This is the hood of a toy car that also serves as the chest of a robot; both arms and the head hang from it. Datum with the car shut, in mm: centre plane x = 0, rear axle y = 0, floor z = 0, forward is -y.

- The hood turns on two 2 mm pins at y -112.5, z 58, held in ears of the roof at x ±39 to ±42.5.
- The head's flap, 28.2 wide, turns about y -114, z 59.1 on 2 mm pins that reach x ±19.2. It extends 38.7 forward and lies flush with the hood.
- Arm links turn about upright axes at (±25.5, -145), hubs z 45 to 52.4, and (±26, -161), hubs z 51.6 to 54.9.
- The chest frame is fixed at (±16.5, -165.5), z 48.

Worst load: 13 N upward on one arm, 45 mm outboard of its first axis. Yearly need: 200,000.

The hood is a visible skin and a bearing block at once, so ABS moulding suits it: a 1.4 mm shell with posts, lugs and ribs on its inside.

The first arm post is 6.5 mm across at its tip. If it takes the whole load, 13 x 45 = 585 N mm over 26.8 mm³ gives 22 MPa, about half of what ABS bears. The post is tapered to leave the mould and has a moulded pilot hole for the screw that retains the link.

The flap needs an opening 29 mm wide, which cuts the shell between the two first posts. Ribs therefore run round the front of the opening from post to post, and others run back toward the hinge.

Each flap bearing is made of two staggered cheeks, one open upward and one downward. Together they enclose the pin, yet the mould forms them without a slide.

The part in build123d (millimetres):

```python
"""Hood."""

import math
from build123d import *

WALL = 1.4
DRAFT = 1
CORE_DRAFT = 0.6
CORNER = 0.6  # radius between walls
PILOT = 1.84
BOSS = 5
PIN = 2
PIN_RUN = 2.2
HINGE_PIN = (PIN, 7.5, 3.6, 0.7)
CHEST_HINGE = (-112.5, 58)
FLAP_HINGE = (-114, 59.1)
SHOULDERS = [(25.5, -145), (26, -161)]
EAR_X = (39, 42.5)
LINK_POST = 6.5
GUIDE_POST = 5
LINK_HUB = (45, 52.4)
GUIDE_HUB = (51.6, 54.9)
PIN_GAP = 0.15
HOOD_TIES = [[(24.3, -144.6), (15.2, -156.2)], [(26.8, -146.2), (17.6, -159.8)]]
CHEST_SCREW = (16.5, -165.5)
CUT = Mode.SUBTRACT
SKETCH_PLANES = {"x": Plane.YZ, "y": Plane.XZ, "z": Plane.XY}


def plane(axis, at):
    """The sketch plane across an axis: (y, z) on x, (x, z) on y, (x, y) on z."""
    return SKETCH_PLANES[axis].offset(-at if axis == "y" else at)


def contour(corners):
    """A closed wire through corners (u, v), or (u, v, radius) where rounded."""
    runs = []
    for before, here, after in zip(corners[-1:] + corners[:-1], corners, corners[1:] + corners[:1]):
        p = Vector(*here[:2])
        if len(here) < 3 or not here[2]:
            runs.append([p])
            continue
        a, b = (Vector(*before[:2]) - p).normalized(), (Vector(*after[:2]) - p).normalized()
        half = math.acos(a.dot(b)) / 2
        leg, crown = here[2] / math.tan(half), here[2] / math.sin(half) - here[2]
        runs.append([p + a * leg, p + (a + b).normalized() * crown, p + b * leg])
    edges = []
    for run, following in zip(runs, runs[1:] + runs[:1]):
        if len(run) == 3:
            edges.append(Edge.make_three_point_arc(*run))
        if (run[-1] - following[0]).length > 1e-6:
            edges.append(Edge.make_line(run[-1], following[0]))
    return Wire(edges)


def rect(u0, u1, v0, v1, r=0):
    return [(u0, v0, r), (u1, v0, r), (u1, v1, r), (u0, v1, r)]


def whole(half):
    """An outline that is symmetric about u = 0, from its half."""
    return half + [(-p[0], *p[1:]) for p in reversed(half) if p[0]]


def polar(centre, radius, angle):
    return centre[0] + radius * math.cos(math.radians(angle)), centre[1] + radius * math.sin(math.radians(angle))


def bearing(a, b):
    return math.degrees(math.atan2(b[1] - a[1], b[0] - a[0]))


def prism(axis, outline, start, end, taper=DRAFT):
    """An extrusion that has the outline at start and narrows by the taper toward end."""
    base = plane(axis, start)
    way = Vector(*(float(axis == name) for name in "xyz")) * math.copysign(1, end - start)
    solid = Solid.extrude(base * Face(outline if isinstance(outline, Wire) else contour(outline)), way * abs(end - start))
    if not taper:
        return solid
    return solid.draft([f for f in solid.faces() if abs(f.normal_at().dot(way)) < 0.5], Plane(base.origin, z_dir=way), taper)


def peg(axis, centre, d, start, end, taper=DRAFT):
    """A round extrusion, d across at start."""
    way = Vector(*(float(axis == name) for name in "xyz")) * math.copysign(1, end - start)
    base, length = Plane(plane(axis, start).from_local_coords(tuple(centre)), z_dir=way), abs(end - start)
    return Solid.make_cone(d / 2, d / 2 - length * math.tan(math.radians(taper)), length, base) if taper else Solid.make_cylinder(d / 2, length, base)


def lofted(axis, sections, ruled=True):
    """A loft through sections (place along the axis, outline)."""
    return Solid.make_loft([plane(axis, at) * contour(outline) for at, outline in sections], ruled)


def both(*solids):
    """Features on the left side, with their mirror images on the right."""
    return [*solids, *(s.mirror(Plane.YZ) for s in solids)]


def pad(axis, outline, start, end, taper=DRAFT, mode=Mode.ADD, mirrored=False):
    solid = prism(axis, outline, start, end, taper)
    add(both(solid) if mirrored else solid, mode=mode)


def pocket(axis, outline, start, end, taper=DRAFT, mirrored=False):
    pad(axis, outline, start, end, taper, CUT, mirrored)


def boss(axis, centres, d, start, end, taper=DRAFT, mode=Mode.ADD):
    add([peg(axis, centre, d, start, end, taper) for centre in centres], mode=mode)


def bore(axis, centres, d, start, end, taper=0):
    boss(axis, centres, d, start, end, taper, CUT)


def pair(*centres):
    return [(side * c[0], *c[1:]) for c in centres for side in (1, -1)]


def moved(solid, axis, by):
    return solid.moved(Location(tuple(by * (axis == name) for name in "xyz")))


def raise_on(skin, axis, outline, start, end, height, taper=0, mirrored=False):
    """A pad that ends at a height over a curved skin."""
    solids = (prism(axis, outline, start, end, taper) & moved(skin, axis, math.copysign(height, end - start))).solids()
    add(both(*solids) if mirrored else solids)


def sink_in(skin, axis, outlines, start, end, depth, mirrored=False):
    """Recesses that end at a depth under a curved skin."""
    floor = moved(skin, axis, math.copysign(depth, end - start))
    solids = [s for outline in outlines for s in (prism(axis, outline, start, end, 0) - floor).solids()]
    add(both(*solids) if mirrored else solids, mode=CUT)


def line(path, width):
    """The outline of a bead or seam along a path."""
    sides = []
    for k, here in enumerate(path):
        into, out = bearing(path[max(k - 1, 0)], path[max(k, 1)]), bearing(path[min(k, len(path) - 2)], path[min(k + 1, len(path) - 1)])
        bend = (out - into + 180) % 360 - 180
        sides.append([(*polar(here, width / 2 / math.cos(math.radians(bend / 2)), into + bend / 2 + turn), *here[2:]) for turn in (90, -90)])
    return [s[0] for s in sides] + [s[1] for s in reversed(sides)]


def cheek(outline, x0, x1, axis, parting):
    """A plate across x whose two faces have draft both ways from a parting plane."""
    lean = 45 * math.tan(math.radians(CORE_DRAFT))
    wedge = lofted(axis, [(parting + 45 * k, rect(x0 + lean * abs(k), x1 - lean * abs(k), -250, 250)) for k in (-1, 0, 1)])
    return (prism("x", outline, x0 - 1, x1 + 1, 0) & wedge).solid()


def screw_boss(axis, centres, root, tip, depth, d=BOSS):
    """Bosses with pilot holes for tapping screws."""
    boss(axis, centres, d + 2 * abs(tip - root) * math.tan(math.radians(CORE_DRAFT)), root, tip, CORE_DRAFT)
    bore(axis, centres, PILOT, tip, tip + math.copysign(depth, root - tip), CORE_DRAFT)


def between_walls(edge, faces, share):
    """Whether the faces make a hollow corner at this share of the edge, and both run on for two walls' thickness."""
    spot, along = edge @ share, edge % share
    first, second = (face.normal_at(spot) for face in faces)
    return (55 < first.get_angle(second) < 130 and first.cross(second).dot(along) < 0
            and all(face.distance_to(spot + way * 2 * WALL) < 0.3 for face, way in zip(faces, (first.cross(along), along.cross(second)))))


def round_corners(piece, where=lambda x, y, z: True):
    """Fillets the hollow corners of walls, ribs and bosses; where picks them by their middles, alike on both sides."""
    meeting = {}
    for face in piece.faces():
        for edge in face.edges():
            meeting.setdefault(edge, []).append(face)
    fillet([edge for edge, faces in meeting.items() if len(faces) == 2 and edge.length > 2 and where(abs((edge @ 0.5).X), *tuple(edge @ 0.5)[1:])
            and any(between_walls(edge, faces, share) for share in ((0.5, 0) if edge.is_closed else (0.5,)))], CORNER)


def sided(point, side):
    return (side * point[0], *point[1:])


HOOD_ROWS = [(-110, 62.5, 34, 61.6, 60.4), (-138, 61.6, 34, 60.9, 59.2), (-156, 59.3, 32.5, 58.5, 56.3), (-168, 56.5, 31, 55.7, 53), (-179, 52.6, 30, 51.8, 49.2)]  # y, crown, crease x and z, edge z


def hood_skin():
    return lofted("y", [(y, [(-44, 44), (44, 44), (44, edge), (x, z, 3), (0, crown + 0.15, 400), (-x, z, 3), (-44, edge)]) for y, crown, x, z, edge in HOOD_ROWS], ruled=False)


skin = hood_skin()
plan = whole([(0, -177.4, 120), (38, -172, 2), (41.2, -139), (41.2, -118.6), (EAR_X[0] - 0.3, -118.6), (EAR_X[0] - 0.3, -116), (0, -116)])
with BuildPart() as hood:
    add((prism("z", plan, 45, 70, 0) & skin).solids())
    pad("z", rect(31.6, 41.1, -136, -121, 1.5), 59, 64.4, 12, mirrored=True)  # air intakes
    raise_on(skin, "z", whole([(0, -167), (16.4, -167, 1), (18.4, -154.6, 1), (0, -154.6)]), 50, 66, 0.7)  # vent
    sink_in(skin, "z", [rect(-11.4, 11.4, y - 0.55, y + 0.55) for y in (-156.4, -158.6, -160.8, -163, -165.2)], 66, 50, 0.3)
    sink_in(skin, "z", [[(13, -165.6), (15.4, -165.6), (17, -156), (13, -156)]], 66, 50, 0.3, True)
    raise_on(skin, "z", line([(14.2, -166.4), (15.4, -155.2)], 1), 55, 66, 1.5, mirrored=True)  # its handles
    for y in (-124.6, -126.8):  # cowl louvres and wipers
        raise_on(skin, "z", rect(15.4, 29, y - 0.55 + 0.6, y + 0.55 + 0.6), 55, 66, 0.6, mirrored=True)
    raise_on(skin, "z", line([(17, -131), (21, -129.6), (30.5, -122.8)], 1.3), 55, 66, 1.5, mirrored=True)
    add(moved(skin, "z", -WALL), mode=CUT)
    pocket("z", rect(-45, 45, -180, -110), 40, 46, 0)
    pocket("z", rect(33.4, 39.3, -134.1, -122.8, 1.4), 58, 63, 5, True)
    pocket("z", whole([(0, -153.2), (14.5, -153.2, 3.6), (14.5, -110), (0, -110)]), 55, 66, 0)
    # lugs of the chest hinge; two staggered cheeks make each bearing of the flap
    y, z = CHEST_HINGE
    add(both(cheek([(y - 6.5, 60.4), (y - 6, 58.6), (y - 1.6, z - 2.6, 2), (y + 2.6, z - 2.6, 2.4), (y + 2.6, z + 2.6, 2.4)], EAR_X[1] - HINGE_PIN[1] + PIN_GAP, EAR_X[0] - 0.3, "z", 61)))
    add(both(peg("x", CHEST_HINGE, PIN_RUN, 34, 40, 0)), mode=CUT)
    y, z = FLAP_HINGE
    add(both(cheek([(y - 4.5, 61.8), (y - 4, z - 2.6), (y + 2.5, z - 2.6, 1), (y + 2.6, z + 2.6, 1.5)], 14.5, 19.3, "z", 61.8)))
    pocket("x", [(y - 1.1, z + 1.1, 1.1), (y + 1.1, z + 1.1, 1.1), (y + 1.15, 55), (y - 1.15, 55)], 14, 17.2, 0, True)
    pocket("x", [(y - 1.1, z - 1.1, 1.1), (y + 1.1, z - 1.1, 1.1), (y + 1.15, 64), (y - 1.15, 64)], 16.6, 20, 0, True)
    # ribs that tie the shoulder posts together and to the hinge
    under = moved(skin, "z", -0.7)
    x, y = SHOULDERS[0]
    across = lambda half: [(-u, v) for u, v in half] + half[::-1]
    ties = [(across(half), LINK_HUB[1] + 0.2) for half in HOOD_TIES]
    braces = [([(x, y), (x - 1.5, -117)], 54), ([(x, y), (15.7, y), (15.7, -156)], LINK_HUB[1] + 0.6), (SHOULDERS, GUIDE_HUB[1] + 0.3)]
    for path, low in (*ties, *braces, *(([sided(p, -1) for p in path], low) for path, low in braces)):
        add((prism("z", line(path, 1.9), 62, low, CORE_DRAFT) & under).solids())
    for half in HOOD_TIES:
        add((prism("z", line(across(half), 1.5), 52.7, 48.8, CORE_DRAFT) & prism("y", whole([(0, 48), (14.4, 48), (20.4, 52.8), (0, 52.8)]), -165, -140, 0)).solids())
    # posts of the shoulder links and of the chest frame
    for centre, (low, high), root, depth, d in zip(SHOULDERS, (LINK_HUB, GUIDE_HUB), (59.8, 57.2), (13.8, 5.5), (LINK_POST, GUIDE_POST)):
        boss("z", pair(centre), 7.6, root, high + 0.1, CORE_DRAFT)
        screw_boss("z", pair(centre), high + 1, low - PIN_GAP, depth, d)
    screw_boss("z", pair(CHEST_SCREW), 56.4, 48, 7.6)
    round_corners(hood, lambda x, y, z: y < -120 and (x < 30 or z > 62.9) and all(math.dist((x, y), gap) > 1 for gap in ((19, -146), (13, -155))))

result = hood.part
```
